This part of a 30 kg robot arm turns on the base and carries the shoulder. Datum: the slewing axis at floor level; x forward, z up.

- Slewing reducer's case: Ø204 spigot, face z 292, fourteen M10 on Ø230.
- On the axis above: bearing Ø100 × 10 from z 332, shaft seal Ø80 × 8 from z 345, then a Ø75 cable seal.
- Slewing motor, shaft down at (0, 126): face z 375, pilot Ø110, M8 on Ø145.
- Inside the drum, in grease, z 304 to 328: the motor's Ø64 pinion and a Ø196 gear on the slewing axis.
- Shoulder axis along y at x 190, z 575. Reducer: Ø258 body, Ø302 flange, seat y −6, twelve M10 on Ø284. Motor: face y 125, pilot Ø114.3, M12 on Ø200.
- Stop dog 52 × 36 underneath at x 182, struck with 55 kN.
- Shoulder stop: face y −45, radius 167 to 197.
- Shoulder torque peaks at 5,800 N m; tilt at the base at 6,830.
- 300 a year.

Two large reducers at right angles must stay square under 5,800 N m, so one stiff casting holds both. Ductile iron takes the dog's blow, and its threads hold the reducers' screws. Sand casting suits the cored drum.

The mould parts on the plane of the upright, y = 0, so the shoulder's ring and the web's pockets draw to both sides. The ring is Ø326, which leaves about 10 mm round the reducer's flange recess.

The slewing motor stands behind the upright on a 128 mm square pad, raised 3 mm above the deck so that a cutter can face it freely. About 30 mm remain between this motor and the shoulder motor's pad.

The dog sits in a pocket 6 mm deep. The pocket's walls take the shear of the blow, and the dog's screws keep it from tipping. The cable well lies in line with the bearing and seal seats.

The model, in CadQuery:

```python
"""Turntable. J1 is the slewing axis, J2 the shoulder axis."""

import math
import cadquery as cq

SHOULDER = (190, 575)  # J2: out from J1, above the floor
STOCK = 3  # machining stock on castings
DRAFT = 1.1  # degrees
LEAD_IN = 0.8  # chamfer of seats and spigots
DOWEL_HOLES = (10, 12)
PITCH = {3: 0.5, 4: 0.7, 5: 0.8, 6: 1, 8: 1.25, 10: 1.5, 12: 1.75, 16: 2}
CENTRE = [(0, 0)]


class Cut:
    def __init__(self, kind, axis, spots, d, mouth, floor, size=None):
        self.kind, self.axis, self.spots, self.d = kind, axis, spots, d
        self.mouth, self.floor, self.size = mouth, floor, size


def polar(radius, angle, centre=(0, 0)):
    return centre[0] + radius * math.cos(math.radians(angle)), centre[1] + radius * math.sin(math.radians(angle))


def bolt_circle(d, count, start=0, centre=(0, 0)):
    return [polar(d / 2, start + 360 * k / count, centre) for k in range(count)]


def corners(width, height, centre=(0, 0)):
    return [(centre[0] + u * width / 2, centre[1] + v * height / 2) for u, v in ((1, 1), (-1, 1), (-1, -1), (1, -1))]


SERVO = {
    "J1": {"pilot": 110, "bolts": 145},
    "J2": {"pilot": 114.3, "bolts": 200},
}
J1_MOTOR_ANGLE = 90
CYCLOIDAL = {
    "J1": {"seat": 72, "body": 204, "bolts": [polar(115, J1_MOTOR_ANGLE + 22.5 * k) for k in range(16) if k % 8]},
    "J2": {"flange": 302, "seat": 89, "body": 258, "bolts": bolt_circle(284, 12)},
}
J1_INPUT_TOP = 86
J1_FACE = 220  # the J1 carrier stands here
J1_ZERO = (-148, 0)  # at zero a pin drops through the turntable's rim into the stop post
TABLE_UNDER = J1_FACE + CYCLOIDAL["J1"]["seat"]
RIM_D, RIM_TOP, DRUM_D, DRUM_TOP = 320, 311, 270, 381
RING_D, RING_HALF = 324, 47
J2_FACE = -95  # the J2 carrier's face
J2_SEAT = J2_FACE + CYCLOIDAL["J2"]["seat"]
J2_MOTOR_Y, J2_PAD = 125, 186
MODULE = 2
GEAR_TEETH = 96
PINION_TEETH = 30
GEAR_Z = J1_FACE + J1_INPUT_TOP
GEAR_HUB = 36
J1_MOTOR = polar(MODULE * (GEAR_TEETH + PINION_TEETH) / 2, J1_MOTOR_ANGLE)
J1_MOTOR_Z, PINION_ROOM = 375, 70
J1_PAD, J1_PAD_CORNER, DECK_Y, DECK_Z = 128, 22, 56, 372  # behind the upright the drum steps down to a deck, on which the J1 motor's pad stands free
J1_BEARING = (80, 100, 10)
SEAL = (60, 80, 8)
J1_BEARING_Z = GEAR_Z + GEAR_HUB - J1_BEARING[2]
J1_SEAL_Z = 345
WELL_D = 75
STUD_SPOTS, STUD, STUD_Y = [(-76, 330), (76, 330)], 20, -188  # two square bosses for a dress pack
MARK_TOP, MARK_T, J2_ZERO_R = 778, 12, 190  # at zero a pin passes this lug into one on the arm
WEB_POCKETS = [[(185 + u, 354 + v, 9) for u, v in corners(18, 24)], [(246, 374, 9), (221, 366, 9), (221, 342, 9), (239, 342, 9)]]
WEB_RECESS, WEB_RECESS_DEPTH = [(109 + u, 406 + v, 5) for u, v in corners(30, 8)], 5
DRUM_PAD, DRUM_PAD_SIZE = -66, (30, 28, 10)  # on the drum, beside the conduit
FAR_POCKET = [(150, 340, 10), (232, 340, 10), (264, 412, 10), (150, 400, 10)]
DOG_X, DOG_SIZE, DOG_BOLTS = 182, (52, 36, 56), [(-11.5, 0), (11.5, 0)]
DOG_SUNK = 6  # the walls of its pocket take the blow
STOP_BOLTS, BAR_BOLTS = [polar(180, -62), polar(180, -56.5)], [polar(182, -98), polar(182, -90)]
STOP_DOWELS = [polar(190.5, -64), polar(173.5, -53.3)]  # for the shoulder stop's block, which takes the blow through a bar screwed on beside it
STOP_Y = -RING_HALF + 2
BRACKET_Y = -72
BRACKET_Z = 379
BRACKET_FOOT, BRACKET_PITCH, BRACKET_TOE, BRACKET_TURN = (90, 25), 76, 16, -15  # the cable conduit's bracket on the drum, turned away from the arm's hub to widen the conduit's loop
J1_CLIP = (-87, 66)
J2_CLIP = (134, 422)
TURNTABLE_CUTS = {
    "underside": Cut("face", "z", [(40, 4)], 80, TABLE_UNDER - 7, TABLE_UNDER, (430, 350)),
    "J1 case seat": Cut("seat", "z", CENTRE, CYCLOIDAL["J1"]["body"], TABLE_UNDER, TABLE_UNDER + 37),
    "J1 case screws": Cut("tap", "z", CYCLOIDAL["J1"]["bolts"], 10, TABLE_UNDER, TABLE_UNDER + 20),
    "bearing seat": Cut("seat", "z", CENTRE, J1_BEARING[1], J1_BEARING_Z - 1, J1_BEARING_Z + J1_BEARING[2] + 0.5),  # the outer ring floats
    "ring relief": Cut("pocket", "z", CENTRE, 93, J1_BEARING_Z + J1_BEARING[2], J1_SEAL_Z - 1),
    "seal seat": Cut("seat", "z", CENTRE, SEAL[1], J1_SEAL_Z - 1, J1_SEAL_Z + SEAL[2]),
    "cable well": Cut("pocket", "z", CENTRE, WELL_D, J1_SEAL_Z + SEAL[2], DRUM_TOP + 5),
    "dog pocket": Cut("pocket", "z", [(DOG_X, 0)], 17, TABLE_UNDER, TABLE_UNDER + DOG_SUNK, DOG_SIZE[:2]),
    "dog screws": Cut("tap", "z", [(DOG_X + x, y) for x, y in DOG_BOLTS], 12, TABLE_UNDER + DOG_SUNK, TABLE_UNDER + DOG_SUNK + 21),
    "J1 zero hole": Cut("ream", "z", [J1_ZERO], 8, TABLE_UNDER, RIM_TOP),
    "J1 motor face": Cut("face", "z", [J1_MOTOR], 2 * J1_PAD_CORNER, J1_MOTOR_Z + STOCK + 1, J1_MOTOR_Z, (J1_PAD + 2, J1_PAD + 2)),
    "J1 motor seat": Cut("pocket", "z", [J1_MOTOR], SERVO["J1"]["pilot"], J1_MOTOR_Z, J1_MOTOR_Z - 5),
    "J1 motor screws": Cut("tap", "z", bolt_circle(SERVO["J1"]["bolts"], 4, 45, J1_MOTOR), 8, J1_MOTOR_Z, J1_MOTOR_Z - 16),
    "bracket screws": Cut("tap", "z", bolt_circle(BRACKET_PITCH, 2, BRACKET_TURN, polar(BRACKET_TOE, BRACKET_TURN - 90, (0, BRACKET_Y))), 6, BRACKET_Z, BRACKET_Z - 11),
    "J1 clip screw": Cut("tap", "z", [J1_CLIP], 5, DECK_Z, DECK_Z - 10),
    "rim threads": Cut("thread", "z", [polar(148, angle) for angle in (140, 165, 190)], 8, RIM_TOP, TABLE_UNDER - 2 * STOCK),  # for the user's brackets
    "J2 flange recess": Cut("pocket", "y", [SHOULDER], CYCLOIDAL["J2"]["flange"] + 2, -RING_HALF - 1, J2_SEAT),
    "J2 case seat": Cut("seat", "y", [SHOULDER], CYCLOIDAL["J2"]["body"], J2_SEAT, J2_SEAT + 26),
    "J2 case screws": Cut("tap", "y", [(SHOULDER[0] + x, SHOULDER[1] + z) for x, z in CYCLOIDAL["J2"]["bolts"]], 10, J2_SEAT, J2_SEAT + 19),
    "stop face": Cut("pocket", "y", [(230, 414)], 17, -RING_HALF - 1, STOP_Y, (196, 80)),
    "stop screws": Cut("tap", "y", [(SHOULDER[0] + x, SHOULDER[1] + z) for x, z in STOP_BOLTS], 8, STOP_Y, STOP_Y + 16),
    "stop dowels": Cut("ream", "y", [(SHOULDER[0] + x, SHOULDER[1] + z) for x, z in STOP_DOWELS], 8, STOP_Y, STOP_Y + DOWEL_HOLES[0]),
    "bar screws": Cut("tap", "y", [(SHOULDER[0] + x, SHOULDER[1] + z) for x, z in BAR_BOLTS], 8, STOP_Y, STOP_Y + 16),
    "stud threads": Cut("tap", "y", STUD_SPOTS, 8, STUD_Y, STUD_Y + 16),
    "J2 zero hole": Cut("ream", "y", [polar(J2_ZERO_R, 90, SHOULDER)], 8, -RING_HALF, -RING_HALF + MARK_T),
    "J1 grease spot": Cut("spot", "y", [(0, 351)], 16, -DRUM_D / 2 - 1, -DRUM_D / 2 + 2),
    "J1 grease inlet": Cut("port", "y", [(0, 351)], 10, -DRUM_D / 2 + 2, -118),
    "J2 motor face": Cut("face", "y", [SHOULDER], 80, J2_MOTOR_Y + STOCK + 1, J2_MOTOR_Y, (216, 216)),
    "J2 motor seat": Cut("seat", "y", [SHOULDER], SERVO["J2"]["pilot"], J2_MOTOR_Y, J2_MOTOR_Y - 14),
    "J2 motor screws": Cut("tap", "y", bolt_circle(SERVO["J2"]["bolts"], 4, 45, SHOULDER), 12, J2_MOTOR_Y, J2_MOTOR_Y - 22),
    "J2 grease spot": Cut("spot", "y", [polar(116, 90, SHOULDER)], 16, RING_HALF + 1, RING_HALF - 2),
    "J2 grease outlet": Cut("port", "y", [polar(116, 90, SHOULDER)], 10, RING_HALF - 2, 35),
    "J2 clip screw": Cut("tap", "y", [J2_CLIP], 5, RING_HALF, RING_HALF - 10),
}
PLANE = {"x": "YZ", "y": "XZ", "z": "XY"}


def stand(axis, level, spot=(0, 0), way=1):
    """The place of a piece whose own z runs along the y or z axis, one way or the other."""
    u, v = spot
    if axis == "y":
        return cq.Location(cq.Plane((u, level, v), (1, 0, 0), (0, way, 0)))
    return cq.Location(cq.Plane((u, v, level), (1, 0, 0), (0, 0, way)))


def discs(d, spots=CENTRE):
    return cq.Sketch().push(spots).circle(d / 2).reset()


def plates(size, radius, spots=CENTRE):
    sketch = cq.Sketch().push(spots).rect(*size).reset()
    return sketch.vertices().fillet(radius).reset() if radius else sketch


def outline(points):
    """A polygon; a third number rounds that corner."""
    face = cq.Face.makeFromWires(cq.Wire.makePolygon([cq.Vector(p[0], p[1], 0) for p in points], close=True))
    for p in points:
        if len(p) == 3:
            corner = min(face.Vertices(), key=lambda v: math.dist(v.toTuple()[:2], p[:2]))
            face = face.fillet2D(p[2], [corner])
    return cq.Sketch().face(face.outerWire())


def belted(circles):
    """The outline of a band drawn round circles (u, v, radius), listed anticlockwise."""
    pairs = list(zip(circles, circles[1:] + circles[:1]))
    normals = [math.degrees(math.atan2(b[1] - a[1], b[0] - a[0]) - math.acos((a[2] - b[2]) / math.dist(a[:2], b[:2]))) for a, b in pairs]
    sketch = cq.Sketch()
    for k, (a, b) in enumerate(pairs):
        before, after = normals[k - 1], normals[k]
        sketch = sketch.arc(*[polar(a[2], angle, a) for angle in (before, before + (after - before) % 360 / 2, after)])
        sketch = sketch.segment(polar(a[2], after, a), polar(b[2], after, b))
    return sketch.assemble().reset()


def prism(sketch, axis, start, end, draft=0, edge=0):
    """A sketch extruded along an axis; draft narrows it toward the end, whose edges may be rounded."""
    side = -1 if axis == "y" else 1  # the XZ plane looks along -y
    solid = cq.Workplane(PLANE[axis]).workplane(offset=side * start).placeSketch(sketch).extrude(side * (end - start), taper=draft)
    if edge:
        solid = solid.faces((">" if end > start else "<") + axis.upper()).edges().fillet(edge)
    return solid


def rod(d, axis, start, end, spots=CENTRE, draft=0, edge=0):
    return prism(discs(d, spots), axis, start, end, draft, edge)


def turned(profile, axis="z", spot=(0, 0)):
    """A profile of (radius, level) revolved about an axis."""
    solid = cq.Workplane("XZ").placeSketch(outline(profile)).revolve(360, (0, 0, 0), (0, 1, 0))
    return cq.Workplane(obj=solid.val().moved(stand(axis, 0, spot)))


def chips(cut):
    """The metal that a machined feature takes away, a solid for each spot."""
    if cut.size:
        return [prism(plates(cut.size, cut.d / 2, [spot]), cut.axis, cut.floor, cut.mouth).val() for spot in cut.spots]
    r, depth = cut.d / 2, abs(cut.mouth - cut.floor)
    wall = [(r, 0), (r, depth)]
    if cut.kind == "seat":
        wall = [(r + LEAD_IN, 0), (r, LEAD_IN), (r, depth)]
    if cut.kind == "tap":  # the tap drill goes three pitches deeper
        wall += [(r - PITCH[cut.d] / 2, depth), (r - PITCH[cut.d] / 2, depth + 3 * PITCH[cut.d])]
    tool = turned([(0, 0), *wall, (0, wall[-1][1])]).val()
    return [tool.moved(stand(cut.axis, cut.mouth, spot, math.copysign(1, cut.floor - cut.mouth))) for spot in cut.spots]


def machine(part, cuts):
    """Takes machined features out of a part."""
    for cut in cuts.values():
        if cut.kind == "face":
            for chip in chips(cut):
                part = part.cut(cq.Workplane(obj=chip))
    tools = [chip for cut in cuts.values() if cut.kind != "face" for chip in chips(cut)]
    return cq.Workplane(obj=part.val().cut(*tools).clean())


def drafted_slab(under, top, reach=230):
    """A slab whose upper and lower faces fall away from the parting at y = 0."""
    fall = reach * math.tan(math.radians(DRAFT))
    return prism(outline([(0, under), (reach, under + fall), (reach, top - fall), (0, top), (-reach, top - fall), (-reach, under + fall)]), "x", -300, 300)


def j1_motor_pad():
    return prism(plates((J1_PAD, J1_PAD), J1_PAD_CORNER, [J1_MOTOR]), "z", DECK_Z, J1_MOTOR_Z + STOCK)


def conduit_window():
    return belted([(-22, 400, 16), (50, 400, 16), (8, 427, 32)])


def turntable_skin():
    x, z = SHOULDER
    under = TABLE_UNDER - 2 * STOCK
    upright = belted([(x, z, RING_D / 2 + 1), (-112, 372, 12), (-60, under + 12, 10), (229, under + 12, 10)])
    skin = prism(upright, "y", 0, -RING_HALF, DRAFT, 4).union(prism(upright, "y", 0, RING_HALF, DRAFT, 4))
    for pocket in WEB_POCKETS:
        skin = skin.cut(prism(belted(pocket), "y", -RING_HALF - 1, -12, 3, 4))
    skin = skin.cut(prism(belted(FAR_POCKET), "y", RING_HALF + 1, 1, 3, 4))
    skin = skin.cut(prism(belted(WEB_RECESS), "y", -RING_HALF - 1, WEB_RECESS_DEPTH - RING_HALF, 3, 2))
    skin = skin.union(prism(belted([(0, 0, DRUM_D / 2), (*J1_MOTOR, 44)]), "z", under - 1, DRUM_TOP + 1).intersect(drafted_slab(under, DRUM_TOP)))
    skin = skin.union(prism(belted([(0, 40, 92), (*J1_MOTOR, 90)]), "z", under, DRUM_TOP + 1).intersect(drafted_slab(345, DRUM_TOP)))
    skin = skin.union(rod(RIM_D, "z", under - 1, RIM_TOP + 1).intersect(drafted_slab(under, RIM_TOP)))
    skin = skin.union(j1_motor_pad())
    skin = skin.union(prism(plates((DRUM_PAD_SIZE[0], 2 * DRUM_PAD_SIZE[2]), 3, [(DRUM_PAD, DRUM_TOP)]), "y", 2 - RING_HALF, -RING_HALF - DRUM_PAD_SIZE[1], DRAFT, 1.5))

    # the J2 motor's pad and the fillet round its foot
    skin = skin.union(prism(plates((J2_PAD + 4, J2_PAD + 4), 14, [SHOULDER]), "y", RING_HALF - 5, J2_MOTOR_Y + STOCK, DRAFT))
    half = J2_PAD / 2 + 3
    foot = cq.selectors.BoxSelector((x - half, RING_HALF - 1, z - half), (x + half, RING_HALF + 1, z + half), boundingbox=True)
    skin = skin.edges(foot).fillet(8)

    # the studs and the fillets where they leave the drum
    for spot in STUD_SPOTS:
        skin = skin.union(prism(plates((STUD + 3, STUD + 3), 4, [spot]), "y", -100, STUD_Y, DRAFT))
    roots = cq.selectors.BoxSelector((-90, -125, 315), (90, -98, 345), boundingbox=True)
    skin = skin.edges(roots).fillet(4)

    mark = outline([(x - 29, z + 152), (x + 29, z + 152), (x + 10, MARK_TOP, 6), (x - 10, MARK_TOP, 6)])
    return skin.union(prism(mark, "y", -RING_HALF + MARK_T, -RING_HALF))


def turntable_room():
    j2 = CYCLOIDAL["J2"]
    bore, well = CYCLOIDAL["J1"]["body"] / 2 - STOCK, WELL_D / 2 - STOCK
    room = turned([(0, 280), (bore, 280), (bore, 324), (123, 324, 5), (123, 359, 3), (61, 359, 5), (61, J1_BEARING_Z - 1), (well, J1_BEARING_Z - 1), (well, 390), (0, 390)])
    room = room.cut(rod(24, "z", 340, DRUM_TOP, TURNTABLE_CUTS["J1 motor screws"].spots))
    room = room.cut(rod(16, "z", DRUM_TOP, DECK_Z - 19, [J1_CLIP], edge=3))
    room = room.union(rod(PINION_ROOM, "z", DRUM_TOP + 6, GEAR_Z - 5, [J1_MOTOR], edge=2))
    room = room.union(rod(SERVO["J1"]["pilot"] - 2 * STOCK, "z", DRUM_TOP + 6, TURNTABLE_CUTS["J1 motor seat"].floor - 2, [J1_MOTOR]))
    room = room.union(prism(plates((DRUM_D, 200), 0, [(0, DECK_Y + 100)]), "z", DECK_Z, DRUM_TOP + 6).cut(j1_motor_pad()))
    room = room.union(prism(plates((BRACKET_FOOT[0] + 10, 80), 0, [(0, BRACKET_Y - 28)]), "z", BRACKET_Z, DRUM_TOP + 6))  # the bracket's seat
    recess, seat, pilot = j2["flange"] / 2 + 1 - STOCK, j2["body"] / 2 - STOCK, SERVO["J2"]["pilot"] / 2 - STOCK
    room = room.union(turned([(0, -55), (recess, -55), (recess, J2_SEAT - STOCK), (seat, J2_SEAT - STOCK), (seat, 18), (133, 18), (133, 37, 3), (83, 37, 6), (83, 113, 6), (pilot, 113), (pilot, 135), (0, 135)], "y", SHOULDER))
    room = room.union(prism(belted([(-82, 393, 10), (100, 393, 10), (10, 530, 8)]), "y", RING_HALF + 8, -RING_HALF + 12, edge=5))  # cable bay
    return room.union(prism(conduit_window(), "y", -20, -RING_HALF - 8))


turntable = turntable_skin().cut(turntable_room())
result = machine(turntable, TURNTABLE_CUTS)
```
